This is the front half of a curtain robot's body, and the half that everything is built into. Datum: x from the middle, y backward from the joint with the rear shell, z up from the bottom; mm.

- Rear shell: four screw tubes end at y = -12.5, x = ±13.5, z = 9 and 86. Their 2 mm screws enter 6.2.
- Side carriers bear at x = ±22.5. Each has two lugs, 10 × 1.6, at y = -7, z = 26 and 83.5, carrying 50 N a side. A hook 6 high and 1.8 thick, its front at y = -13.2, z = 55.5, slides back 1.8.
- Wheel, 30 across: axis at z = 100.2. Its front bush, 8.6 across and 3 long, starts at y = -16.5 and carries 16 N.
- Motor cradle: two legs at x = ±16.9, z = 92.3, y = -9.
- Board: face at y = -18.1, screws at x = ±12, z = 22 and 66.
- Battery: two upright cells in one sleeve, which is rounded 18.8 across about x = ±9.3, y = 5, from z = 13.3 to 81.3.
- In front: window 9.4 (z = 77.3), button 8 (60.6), lamp (51.7), USB-C (23).
- 100,000 a year, indoors.

Everything mounts from the open back, so this shell carries the posts for the board, the cradle and the front bush. I mould it in ABS with 1.8 mm walls.

The lug sockets and hook windows lie in both flat sides, so the mould needs two side slides. If one lug takes a side's whole 50 N, it presses on 10 × 1.8 mm of wall with 2.8 MPa, so the plain wall is enough. The sockets have 0.15 mm of play all round.

The front is curved outside. A flat seat inside at y = -23.8 gives window, button and lamp one common face for their flanges.

A lip 0.8 thick and 1.2 high locates the rear shell. The edges of the wheel opening lean 3° where steel shuts on steel, so the gap round the tyre grows from 0.6 at its front end to 1.3 at the joint. Ribs and bosses get 0.5 mm root radii. These thicken the wall locally, so I will look for sink marks.

The model, in CadQuery:

```python
"""Front shell. Everything is built into it and plugged while it lies open."""

import math
import cadquery as cq

DRAFT = 0.7  # degrees
SHUT_OFF = 3  # degrees, on the sides of notches, where steel shuts on steel
ROOT = 0.5
PLAY = 0.15  # a side, between mouldings that slide
WIDTH, FRONT, REAR, HEIGHT = 65, 26.2, 26.8, 110.5  # of the pebble that both shells and the side carriers are cut from
SIDE_CURVE = ((3.3, 4.5), (2.2, 10))  # (crown, shoulder) powers of the outline, below and above the middle
FRONT_CURVE = ((3.7, 6.2), (3.7, 6.2))
REAR_CURVE = ((2.7, 3.5), (18, 18))
FRONT_FULL = ((0.66, 0.94), (0.71, 0.97), (0.38, 0.75))  # (handle, corner) of the section at bottom, middle and top; 1 is square
REAR_FULL = ((0.69, 0.96), (0.69, 0.96), (0.92, 0.98))
END_CUT = (0.994, 0.9995)  # the outline stops short of its tips, which leaves a flat to stand on
LEVELS = (0.2, 0.4, 0.56, 0.7, 0.8, 0.87, 0.92, 0.955, 0.978, 0.991, 0.997, 0.9993, 1)  # of half the height
SIDE, WALL, RIB = 22.5, 1.8, 1
LIP, LIP_HIGH = 0.85, 1.2
WINDOW_D = 9.4
WINDOW_Z = 77.3
BUTTON_D, BUTTON_Z = 8, 60.6
LAMP_D, LAMP_Z = 2.2, 51.7
PORT, PORT_Z = (10, 3.8), 23
SEAT_Y = -23.8  # flat behind window, button and lamp
CASE_SCREWS = [(s * 13.5, z) for z in (9, 86) for s in (-1, 1)]
CASE_JOINT = -12.5
CASE_PILOT = (1.7, 8, 10.8)
BOSS_D = 3.8
PILOT_D = 1.35
BOARD_Y = -18.1
BOARD_SCREWS = [(s * 12, z) for z in (22, 66) for s in (-1, 1)]
CELL_D, CELL_PITCH, PACK_Y, PACK_Z, PACK_LONG = 18.8, 18.6, 5, 13.3, 68
KEEPER_X, KEEPER_Z, PACK_STOP_X = 15.5, (38, 74), 8.4
WHEEL_D, WHEEL_Z, WHEEL_Y, WHEEL_GAP = 30, 100.2, (-15.5, 11.4), 0.5
FRONT_SEAT = 8.6
BUSH_LONG = 3
BUSH_FLANGE = 0.8
RUN = 0.2
EARS = [(s * 16.9, -7.9) for s in (-1, 1)]  # the cradle's two legs, from the wheel's axis
LEG_Y = -9
LEG_SEAT = 0.6
LUG = (10, 1.6)
LUG_Y = -7
LUG_Z = (26, 83.5)
RELEASE_Z = 55.5
RELEASE_TRAVEL = 1.8
BAR_HIGH = 6
HOOK_Y = (-13.2, 14)
HOOK_T = 1.8


def across(start, end, spots):
    """A workplane at y = start that faces end, with the (x, z) spots on its stack."""
    way = 1 if end < start else -1
    plane = cq.Plane(origin=(0, start, 0), xDir=(1, 0, 0), normal=(0, -way, 0))
    return cq.Workplane(plane).pushPoints([(x, way * z) for x, z in spots])


def boss(start, end, d, spots, draft=DRAFT):
    """Round bosses or holes, d across at start."""
    return across(start, end, spots).circle(d / 2).extrude(abs(end - start), taper=draft)


def pad(start, end, us, vs, draft=DRAFT):
    """A rib or pocket that spans us by vs at start, lofted to its narrower end."""
    wide, high = abs(us[1] - us[0]), abs(vs[1] - vs[0])
    outline = cq.Workplane("XZ", origin=(sum(us) / 2, start, sum(vs) / 2)).rect(wide, high)
    if not draft:
        return outline.extrude(start - end)
    narrowing = 2 * abs(end - start) * math.tan(math.radians(draft))
    return outline.workplane(offset=start - end).rect(wide - narrowing, high - narrowing).loft()


def inside_corners(body):
    """The edges along which two faces meet in a sharp hollow corner."""
    solid = body.solids().val()
    sides = {}
    for face in solid.Faces():
        for edge in face.Edges():
            sides.setdefault(edge.hashCode(), (edge, []))[1].append(face.normalAt(edge.positionAt(0.5)))
    hollow = []
    for edge, normals in sides.values():
        a, b = normals[0], normals[-1]
        # beside a hollow corner, a step out of one face and into the other ends in material
        if a.cross(b).Length > 0.4 and solid.isInside(edge.positionAt(0.5) + (a - b) * 0.02):
            hollow.append(edge)
    return body.newObject(sorted(hollow, key=lambda edge: [round(v, 2) for v in edge.positionAt(0.5).toTuple()]))


def about(middle, size):
    return middle - size / 2, middle + size / 2


def plan(level, way, wall=0.0):
    """The right quarter of the pebble's section at a level (-1 to 1), as Bezier poles; way is -1 in front, 1 behind."""
    upper = level > 0

    def size(full, curve):
        crown, shoulder = curve[upper]
        return (full - wall) * (1 - abs(level * END_CUT[upper]) ** crown) ** (1 / (shoulder * (1 + 0.03 * wall)))

    a = size(WIDTH / 2, SIDE_CURVE)
    b = size(REAR, REAR_CURVE) if way > 0 else -size(FRONT, FRONT_CURVE)
    full = REAR_FULL if way > 0 else FRONT_FULL
    handle, corner = (middle + (end - middle) * level ** 6 + 0.008 * wall for middle, end in zip(full[1], full[2 * upper]))
    lean = math.tan(math.radians(DRAFT + 0.2))
    return [cq.Vector(x, y, HEIGHT / 2 + level * (HEIGHT / 2 - wall - lean * abs(y))) for x, y in ((a, 0), (a, handle * b), (corner * a, corner * b), (handle * a, b), (0, b))]


def skin_faces(wall):
    """The front of the pebble's surface, lofted through its sections and closed by a small roof at each end."""
    sections = []
    for level in (*(-t for t in LEVELS[::-1]), 0, *LEVELS):
        quarters = [[cq.Vector(s * p.x, p.y, p.z) for p in plan(level, way, wall)[::s * way]] for s, way in ((1, 1), (-1, 1), (-1, -1), (1, -1))]
        sections.append(cq.Wire.assembleEdges([cq.Edge.makeBezier(poles) for poles in quarters]))
    lofted = cq.Solid.makeLoft(sections)
    # the front faces are those that meet in the upright edge down the middle of the front
    faces = [
        face
        for face in lofted.Faces()
        if any(edge.Center().y < -FRONT / 2 and edge.BoundingBox().zlen > HEIGHT / 2 for edge in face.Edges())
    ]
    edges = sorted((edge for face in faces for edge in face.Edges()), key=lambda edge: edge.Center().z)
    for rim in (edges[:2], edges[-2:]):
        ends = [p for edge in rim for p in (edge.startPoint(), edge.endPoint()) if abs(p.y) < 1e-4]
        faces.append(cq.Face.makeFromWires(cq.Wire.assembleEdges([*rim, cq.Edge.makeLine(*ends)])))
    return faces


def seam_face(faces):
    return cq.Face.makeFromWires(cq.Wire.assembleEdges([edge for face in faces for edge in face.Edges() if abs(edge.Center().y) < 1e-4]))


def half_skin(wall=0.0):
    """The front half of the pebble, or of the room inside a wall."""
    faces = skin_faces(wall)
    solid = cq.Solid.makeSolid(cq.Shell.makeShell([*faces, seam_face(faces)])).fix()
    return cq.Workplane(obj=solid)


def seam_plate(inset):
    """The outline of the body where the shells meet, set in, as high as the lip."""
    plate = cq.Solid.extrudeLinear(seam_face(skin_faces(inset)), cq.Vector(0, LIP_HIGH, 0))
    middle = cq.Workplane("XZ").rect(2 * (SIDE - inset), 3 * HEIGHT).extrude(2 * LIP_HIGH, both=True)
    return cq.Workplane(obj=plate).intersect(middle)


def wheel_opening():
    """Widest at the seam, so that its edges lean by the shut-off angle."""
    past, front = 2, WHEEL_Y[0] - WHEEL_GAP
    radius = WHEEL_D / 2 + WHEEL_GAP + (past - front) * math.tan(math.radians(SHUT_OFF))
    upper = pad(past, front, (-WHEEL_D, WHEEL_D), (WHEEL_Z, WHEEL_Z + WHEEL_D), SHUT_OFF)
    return boss(past, front, 2 * radius, [(0, WHEEL_Z)], SHUT_OFF).intersect(upper)


def side_windows():
    """The window for one hook of the carrier on the right side, and the sockets for its lugs."""
    deep = WALL + 0.6
    hook = (HOOK_Y[0] - 0.1, HOOK_Y[0] + HOOK_T + RELEASE_TRAVEL + 0.2)
    return (
        cq.Workplane("YZ", origin=(SIDE - deep, 0, 0))
        .pushPoints([(LUG_Y, z) for z in LUG_Z])
        .rect(LUG[0] + 2 * PLAY, LUG[1] + 2 * PLAY)
        .extrude(deep)
        .moveTo(sum(hook) / 2, RELEASE_Z)
        .rect(hook[1] - hook[0], BAR_HIGH + 0.6)
        .extrude(deep)
    )


LEG_SPOTS = [(x, WHEEL_Z + z) for x, z in EARS]

boss_face = WHEEL_Y[0] - RUN - BUSH_FLANGE
room = half_skin(WALL)
mid_wall = half_skin(WALL / 2)  # trims ribs and bosses half way into the wall

# A half of the middle body, flat on both sides
shell = (
    half_skin()
    .intersect(pad(0, -30, (-SIDE, SIDE), (-5, HEIGHT + 5), 0))
    .cut(room.intersect(pad(0, -30, (WALL - SIDE, SIDE - WALL), (-5, HEIGHT + 5), 0.6)))
)
shell = inside_corners(shell).fillet(WALL / 2)

# Ribs and bosses
ribs = cq.Workplane("XY")
for z in KEEPER_Z:
    for s in (-1, 1):
        ribs = ribs.union(pad(-FRONT, -0.5, (s * KEEPER_X, s * (SIDE - WALL / 2)), about(z, RIB + 0.5), 0.55))
battery_room = (
    cq.Workplane("XY", origin=(0, PACK_Y, PACK_Z))
    .slot2D(CELL_PITCH + CELL_D + 2 * PLAY, CELL_D + 2 * PLAY)
    .extrude(PACK_LONG)
)
ribs = ribs.cut(battery_room)
for x in about(0, 2 * PACK_STOP_X):
    ribs = ribs.union(pad(-FRONT, -0.5, about(x, RIB + 0.4), (0, PACK_Z + 0.1), 0.55))
ribs = ribs.union(boss(-FRONT, LEG_Y, BOSS_D + 0.4, LEG_SPOTS))
for x, z in LEG_SPOTS:
    ribs = ribs.union(pad(-FRONT, LEG_Y - LEG_SEAT - ROOT - 0.2, (x, math.copysign(SIDE - WALL / 2, x)), about(z, RIB + 0.4)))
ribs = (
    ribs.union(boss(-FRONT, CASE_JOINT, 4.7, CASE_SCREWS))
    .union(boss(-FRONT, BOARD_Y, BOSS_D + 0.2, BOARD_SCREWS))
    .union(boss(-FRONT, boss_face, FRONT_SEAT + 3, [(0, WHEEL_Z)]))
    .intersect(mid_wall)
)
shell = shell.union(ribs)
shell = inside_corners(shell).fillet(ROOT)

# Flat seat behind window, button and lamp
low, high = LAMP_Z - 4, WINDOW_Z + 7
seat = (
    across(-FRONT, SEAT_Y, [(0, (low + high) / 2)])
    .placeSketch(cq.Sketch().rect(13, high - low).vertices().fillet(5))
    .extrude(SEAT_Y + FRONT, taper=DRAFT)
    .intersect(mid_wall)
)
shell = shell.union(seat)

# Lip, and the openings in the rim and sides
shell = shell.union(seam_plate(LIP + 0.1).cut(seam_plate(WALL - 0.03)))
shell = shell.cut(wheel_opening())
windows = side_windows()
shell = shell.cut(windows).cut(windows.mirror("YZ"))

# Screw holes and the wheel's front seat
for deep, spots in zip(CASE_PILOT[1:], (CASE_SCREWS[:2], CASE_SCREWS[2:])):
    shell = shell.cut(boss(CASE_JOINT, CASE_JOINT - deep, CASE_PILOT[0], spots, 0.6))
shell = (
    shell.cut(boss(CASE_JOINT, CASE_JOINT - 0.4, 2.4, CASE_SCREWS, 45))
    .cut(boss(BOARD_Y, -23.5, PILOT_D, BOARD_SCREWS, 0))
    .cut(boss(LEG_Y, -21, PILOT_D + 0.05, LEG_SPOTS, 0.6))
    .cut(boss(boss_face, boss_face - BUSH_LONG, FRONT_SEAT, [(0, WHEEL_Z)], 0))
    .cut(boss(boss_face, -FRONT, FRONT_SEAT - 1.2, [(0, WHEEL_Z)], 2).intersect(room))
)

# Window, button, lamp and port
for d, z in ((WINDOW_D + 0.2, WINDOW_Z), (BUTTON_D + 0.4, BUTTON_Z), (LAMP_D, LAMP_Z)):
    shell = shell.cut(boss(SEAT_Y + 1, SEAT_Y - 4, d, [(0, z)], 0))
port = cq.Workplane("XZ", origin=(0, SEAT_Y + 1, PORT_Z)).slot2D(*PORT).extrude(5)  # clears a USB-C plug's shell, 8.25 x 2.4
shell = shell.cut(port)

result = shell
```
